Background plate and scale of an audio level meter. Coordinates start at the needle's axis on the face of the base, z toward the reader.

- The needle is 36 mm long, its underside at z = 1.8, and sweeps 40 degrees either side of upright.
- Graduate -20 VU at -40 degrees, 0 VU at 11 and +3 VU at 40; a second scale runs from 10 % at -40 degrees to 100 % at 11.
- The viewer sees x = ±35.5, y = 12 to 44; the plate must fill that.
- Room: x = ±37.4, y = 7.7 to 45.9.
- The base is 1.8 mm thick, with a 1.6 mm hole at (-32, 43) and a 1.6 x 2.4 mm slot, long in x, at (32, 43).
- Lit from below by a small lamp; indoor use.
- 50,000 a year. The scale must not wear or fade.

Sinking the scale into the plate makes it last, and at this volume a mould does that at no extra step. The dial is cream ABS, 73.8 x 37.2 x 1 mm, so the needle runs 0.8 mm above it.

Lines are V grooves of 90 degrees: ticks 0.4 mm wide and 0.2 deep, the VU band 0.8 wide and 0.4 deep, leaving 0.6 mm of plate. Black paint is wiped into them. The ticks point at the needle's axis.

The arcs have a larger radius than the needle's path, 61.2 mm for the VU scale, centred 27.5 mm below the axis. They are flatter and suit the wide opening. The needle crosses the VU arc at mid-scale and ends about 1.5 mm short of it at the extremes.

Two 1.5 mm pegs on the back, 1.8 long, set the scale true to the axis; the plate is then glued. There are no numerals.

The model, in CadQuery:

```python
"""Dial. Origin on the pivot's axis. The scale is engraved, and wiped in with black."""

from math import cos, radians, sin
import cadquery as cq

BASE_T = 1.8
DIAL_W, DIAL_H, DIAL_T, DIAL_LOW = 73.8, 37.2, 1, 8
PEG_D = 1.5
PEGS = [(-32, 43), (32, 43)]
SWEEP, ARC_Y, ARC_END, ZERO_DB, ARC_BREAK = 80, -27.5, 45, 11, 2.5
DB_R, PERCENT_R, PEAK_R = 61.2, 59.7, 62.3
LONG_TICKS, LONG_L = [-40, -33.5, -26.5, -20, -10, -5, 2, 11, 19, 28.5, 40], 3.5  # angles from -20 to +3 dB
SHORT_TICKS, SHORT_L = [-23.5, -15, 14], 2.7
PERCENT_TICKS, PERCENT_L = [-40, -37, -33.5, -28, -23.5, -17, -10, -3, 4, 11], 2
TICK_W, LINE_W, BAND_W = 0.4, 0.6, 0.8


def polar(radius, angle):
    """A point at an angle clockwise from twelve o'clock."""
    return radius * sin(radians(angle)), radius * cos(radians(angle))


def on_arc(radius, angle, beyond=0):
    """Where the pointer at that angle crosses a scale arc, or a point beyond it."""
    x, y = polar(ARC_Y, angle)
    return polar(y + (radius**2 - x**2) ** 0.5 + beyond, angle)


SCALE_ARCS = [(DB_R, -ARC_END, ZERO_DB - ARC_BREAK, BAND_W), (DB_R, ZERO_DB, ARC_END, BAND_W),
              (PEAK_R, ZERO_DB, SWEEP / 2, LINE_W), (PERCENT_R, -ARC_END, ARC_END, LINE_W)]
SCALE_TICKS = [(on_arc(PEAK_R if angle > ZERO_DB else radius, angle), on_arc(radius, angle, length))
               for radius, angles, length in ((DB_R, LONG_TICKS, LONG_L), (DB_R, SHORT_TICKS, SHORT_L), (PERCENT_R, PERCENT_TICKS, -PERCENT_L))
               for angle in angles]

strokes = [(cq.Edge.makeThreePointArc(*[cq.Vector(*on_arc(radius, a), DIAL_T) for a in (first, (first + last) / 2, last)]), width)
           for radius, first, last, width in SCALE_ARCS]
strokes += [(cq.Edge.makeLine(*[cq.Vector(*end, DIAL_T) for end in ends]), TICK_W) for ends in SCALE_TICKS]

dial = (
    cq.Workplane("XY", origin=(0, DIAL_LOW + DIAL_H / 2, 0))
    .box(DIAL_W, DIAL_H, DIAL_T, centered=(True, True, False))
    .edges("|Z").fillet(1)
)
dial = dial.union(cq.Workplane("XY").pushPoints(PEGS).circle(PEG_D / 2).extrude(-BASE_T))

for path, width in strokes:
    groove = (
        cq.Workplane(cq.Plane(path.positionAt(0), (0, 0, 1), path.tangentAt(0)))
        .polygon(4, width)
        .sweep(path)
    )
    dial = dial.cut(groove)
    for end, turn in ((0, -1), (1, 1)):  # round ends
        tip = (
            cq.Workplane(cq.Plane(path.positionAt(end), (0, 0, 1), path.tangentAt(end) * turn))
            .polyline([(0, 0), (0, width / 2), (-width / 2, 0)]).close()
            .revolve(180, (0, 0, 0), (1, 0, 0))
        )
        dial = dial.cut(tip)

result = dial
```
